A small vane pump on the end of a vacuum pump's shaft lifts 0.9 l/min of oil at 2.2 bar and 1,450 rpm; this is its rotor. The chamber is 32 mm across and 4 mm deep, its centre 0.95 mm off the shaft axis, and one loose vane, 31.88 mm long and 3.94 mm thick and high, slides right across the rotor. Below the chamber's floor a 28 mm bore on the shaft axis is free for 5 mm, down to the end of an 18 mm shaft with a drive slot 4 mm wide and 3.2 mm deep. A flat cover closes the chamber, and 3,000 rotors are needed a year.

The shaft's slot can drive the rotor but not centre it, so the rotor gets its own journal in the 28 mm bore: 27.96 mm across and 4.7 mm long. Oil pressure pushes sideways with about 0.22 x 30 x 4 = 26 N, only 0.2 MPa on that journal.

The body is 30 mm across. With the chamber 0.95 mm off centre this leaves 0.05 mm at the closest point, which oil seals. It is 3.94 mm high, for 0.03 mm at each face.

The vane's slot is 4 mm wide, runs right across and is open at the top, so one cutter makes it. Its floor is level with the chamber's floor, and both halves of the body stand on the journal. Below, a 3.94 mm tongue reaches 2.7 mm into the shaft's slot.

All of it is turned and milled from 42CrMo4, then nitrided and ground for the running faces.

CAD program (CadQuery, mm):

```python
"""Oil rotor."""

import cadquery as cq

GAP = 0.03
PLAY = 0.04
TAIL_L = 14
COVER_T = 19
CROSS_D = 17
TONGUE_W = 3.94
TONGUE_H = 3
SEAL_D = 28
OIL_ROTOR_D = 30
OIL_L = 4
OIL_VANE_T = 4
OIL_JOURNAL_L = COVER_T - TAIL_L - 0.3

# tongue for the drive slot in the shaft's end
tongue = (
    cq.Workplane("XY")
    .circle(CROSS_D / 2)
    .extrude(-(OIL_JOURNAL_L + TONGUE_H))
    .intersect(cq.Workplane("XY").box(CROSS_D + 1, TONGUE_W, 20))
)

journal = (
    cq.Workplane("XY", origin=(0, 0, GAP))
    .circle((SEAL_D - PLAY) / 2)
    .extrude(-(OIL_JOURNAL_L + GAP))
)
rotor = (
    cq.Workplane("XY", origin=(0, 0, GAP))
    .circle(OIL_ROTOR_D / 2)
    .extrude(OIL_L - 2 * GAP)
)
vane_slot = cq.Workplane("XY").box(
    OIL_ROTOR_D + 1, OIL_VANE_T, OIL_L, centered=(True, True, False)
)

result = tongue.union(journal).union(rotor).cut(vane_slot)
```
